Beside a robot's milling spindle this part carries a valve terminal, an air service unit and a sensor box, 2.4 kg together, through every move of the wrist. From the wrist axis, with its mounting face at z = 0, it hangs under a saddle whose edges are at x = −100 and y = 200, with M8 threads at (−88, 85), (−88, 185), (−40, 118) and (−40, 185); the units stand on the same face with M6 feet at (−310, 184 ± 88), (−212 ± 28, 258) and (−212 ± 38, 146). A round adapter of 98 mm radius stands beside it, and cables pass from a clip behind at (−145, 172) to one in front at (−230, 92), both with M8 studs. Needed: 300 a year, for a dusty hall.

Saddle and units share one plane, so a flat sheet does it, laser-cut from 5052 aluminium. The outline is 348 × 212 mm, which takes in the feet of all three units.

I choose 8 mm for two reasons. The clip studs screw directly into it, with six turns of M8. And it is stiff enough as a shelf: at 5 g the units push with 115 N some 180 mm beyond the saddle's edge, and the sheet's own 1.05 kg out there with 52 N at 144 mm. That is 28 N m on a section 128 mm wide, or 21 MPa, and at the units' centre of mass the sheet bends by less than 1 mm.

The corner next to the adapter is cut off at a slant and passes it with 2 mm to spare. A window of 34 × 50 mm near the lower edge lets the cables through from the rear clip to the front one. There is a second, larger window between the air unit and the sensor box. Feet and saddle screws get plain clearance holes.

CAD program (FreeCAD, mm):

```python
"""Valve plate. Its mounting face lies at z = 25 here, and the sheet reaches down from it to z = 17."""

import math
import FreeCAD as App
import Part
from FreeCAD import Vector

CLEAR = {3: 3.4, 4: 4.5, 5: 5.5, 6: 6.6, 8: 9, 10: 11, 12: 13.5, 16: 17.5, 20: 22, 24: 26}


def outline(corners, z):
    """A polygon of corners (u, v, radius)."""
    points, arcs = [Vector(u, v, z) for u, v, r in corners], []
    for k, (p, (u, v, r)) in enumerate(zip(points, corners)):
        back = (points[k - 1] - p).normalize()
        on = (points[(k + 1) % len(points)] - p).normalize()
        half = back.getAngle(on) / 2
        reach = r / math.tan(half)
        middle = p + (back + on).normalize() * (r / math.sin(half) - r)
        arcs.append((p + back * reach, middle, p + on * reach))
    edges = []
    for (a, m, b), following in zip(arcs, arcs[1:] + arcs[:1]):
        edges.append(Part.Arc(a, m, b).toShape())
        edges.append(Part.LineSegment(b, following[0]).toShape())
    return Part.Face(Part.Wire(edges))


def oblong(u0, u1, v0, v1, radius, z):
    return outline([(u, v, radius) for u, v in ((u0, v0), (u1, v0), (u1, v1), (u0, v1))], z)


ADAPTER_THICK = 25
VALVE_PLATE_SCREWS = [(-88, 85), (-88, 185), (-40, 118), (-40, 185)]
VALVE_SHEET, VALVE_ROOT, VALVE_EDGE, VALVE_Z, VALVE_STEP, VALVE_WINDOWS = 8, -26, -374, (72, 284), (-135, 200), [(-262, -178, 180, 232), (-297, -263, 86, 136)]
VALVE_BLOCK_AT, REGULATOR_AT, SENSOR_BOX_AT = (-310, 184), (-212, 258), (-212, 146)
UNIT_FEET = {VALVE_BLOCK_AT: (0, 88), REGULATOR_AT: (28, 0), SENSOR_BOX_AT: (38, 0)}
TAIL_CLIPS = [(-145, 172), (-230, 92)]  # one behind the plate and one in front
UNIT_SCREWS = [(u + s * du, v + s * dv) for (u, v), (du, dv) in UNIT_FEET.items() for s in (1, -1)]


def valve_plate():
    (low, top), (u, v) = VALVE_Z, VALVE_STEP
    edge = [(VALVE_EDGE, low, 15), (VALVE_ROOT - 48, low, 10), (VALVE_ROOT, low + 30, 6), (VALVE_ROOT, v, 10), (u, v, 15), (u, top, 15), (VALVE_EDGE, top, 15)]
    bottom = ADAPTER_THICK - VALVE_SHEET
    sheet = outline(edge, bottom).extrude(Vector(0, 0, VALVE_SHEET))

    # windows and holes run right through the sheet
    below, through = bottom - 1, VALVE_SHEET + 2
    cutters = [oblong(*window, 15, below).extrude(Vector(0, 0, through)) for window in VALVE_WINDOWS]
    for d, centres in ((CLEAR[8], VALVE_PLATE_SCREWS), (CLEAR[6], UNIT_SCREWS), (8, TAIL_CLIPS)):
        cutters += [Part.makeCylinder(d / 2, through, Vector(x, y, below)) for x, y in centres]
    return sheet.cut(cutters)


result = valve_plate()
Part.show(result)
```
